This is the top of a surveying tripod, on which a 9.3 kg instrument stands and is centred over a ground mark. From the centre of the top face: three legs hinge at 120 degrees, on horizontal axes 49 mm out and 16.5 mm down. Each leg's knuckle is 67.8 mm wide with a radius of 7.5 mm, and turns on two bushes, 12 mm in diameter with flanges 1 mm thick, which are gripped from 35 to 49 mm either side of the leg's middle. Separate caps below, 1 mm off the head, clamp the bushes' lower halves, each with one M6 screw 63 mm out, midway between two legs. The instrument's 5/8 inch screw comes up from below and must shift 20 mm any way; its yoke pivots on an M5 screw, 39 mm out, in line with a cap screw. It is used outdoors, and 300 are needed a year.

The instrument needs a flat, stiff seat, and the hinge seats must be true to it, so I mill the head from 6061-T6 plate, 16 mm thick. A casting would need machining on the same faces.

A 60 mm opening lets the 15.9 mm screw move (60 - 15.9) / 2 = 22 mm any way. The outline is a 158 mm circle cut by three flats, 58 mm from the centre, over the legs.

Under each flat a notch 70 mm wide takes the knuckle and both bush flanges. It is 8 mm deep: its roof clears the knuckle by 1 mm and leaves 8 mm of plate above. Round grooves beside the notches hold the upper half of each bush. The hinge axis lies 0.5 mm below the underside, in the middle of the gap to the caps, so tightening a cap squeezes the bushes and sets the leg's friction.

The M6 threads are 9 mm deep, and their drills stop 4 mm short of the top face. The rims are chamfered 0.3 mm for the hands.

The part in OpenSCAD (millimetres):

```openscad
// Tripod head.

$fn = 96;
eps = 0.01;

LEG_TURNS = [0, 120, 240];
EDGE_BREAK = 0.3;  // on machined edges that a hand meets
HEAD_R = 79;
HEAD_FLAT = 58;
HEAD_T = 16;
HEAD_OPENING = 60;
HINGE_Y = 49;
HINGE_DROP = 16.5;
NOTCH_X = 35;
NOTCH_Y = 37;
NOTCH_TOP = 8;
BUSH_D = 12;
SEAT_END = 51;
YOKE_PIVOT = 39;


module pad(size, radius) {
    offset(r = radius)
        square([size[0] - 2 * radius, size[1] - 2 * radius], center = true);
}


// Threads are plain, at their major diameter; the drill of a blind one goes three pitches deeper.
module tap(d, depth, pitch) {
    translate([0, 0, -HEAD_T - eps]) {
        cylinder(d = d, h = depth + eps);
        cylinder(d = d - pitch, h = depth + 3 * pitch + eps);
    }
}


module head_outline(inset = 0) {
    offset(r = 4 - inset)
        offset(delta = -4)
            intersection() {
                circle(r = HEAD_R, $fn = 360);
                rotate(90) circle(r = 2 * HEAD_FLAT, $fn = 3);
            }
}


module head_blank() {
    hull() {
        translate([0, 0, -HEAD_T])
            linear_extrude(HEAD_T) head_outline(EDGE_BREAK);
        translate([0, 0, -HEAD_T + EDGE_BREAK])
            linear_extrude(HEAD_T - 2 * EDGE_BREAK) head_outline();
    }
}


// The opening, flared at both ends to break its edges.
module head_opening() {
    r = HEAD_OPENING / 2;
    flare = r + EDGE_BREAK + eps;
    rotate_extrude($fn = 240)
        polygon([
            [0, -HEAD_T - eps],
            [flare, -HEAD_T - eps],
            [r, -HEAD_T + EDGE_BREAK],
            [r, -EDGE_BREAK],
            [flare, eps],
            [0, eps]
        ]);
}


// The round seat of the hinge bushes, half in the head and half in its caps.
module hinge_seat() {
    translate([0, -HINGE_Y, -HINGE_DROP])
        hull()
            for (x = [-SEAT_END, SEAT_END])
                translate([x, 0, 0])
                    rotate([0, 90, 0]) sphere(d = BUSH_D);
}


module notch() {
    translate([0, -NOTCH_Y - 20, -HEAD_T - eps])
        linear_extrude(HEAD_T - NOTCH_TOP + eps)
            pad([2 * NOTCH_X, 40], 4.5);
}


difference() {
    head_blank();
    head_opening();
    for (angle = LEG_TURNS)
        rotate(angle) {
            notch();
            hinge_seat();
            // between the two bushes that each cap squeezes
            translate([0, 63, 0]) tap(6, 9, 1);
        }
    translate([0, YOKE_PIVOT, 0]) tap(5, 10, 0.8);
}
```
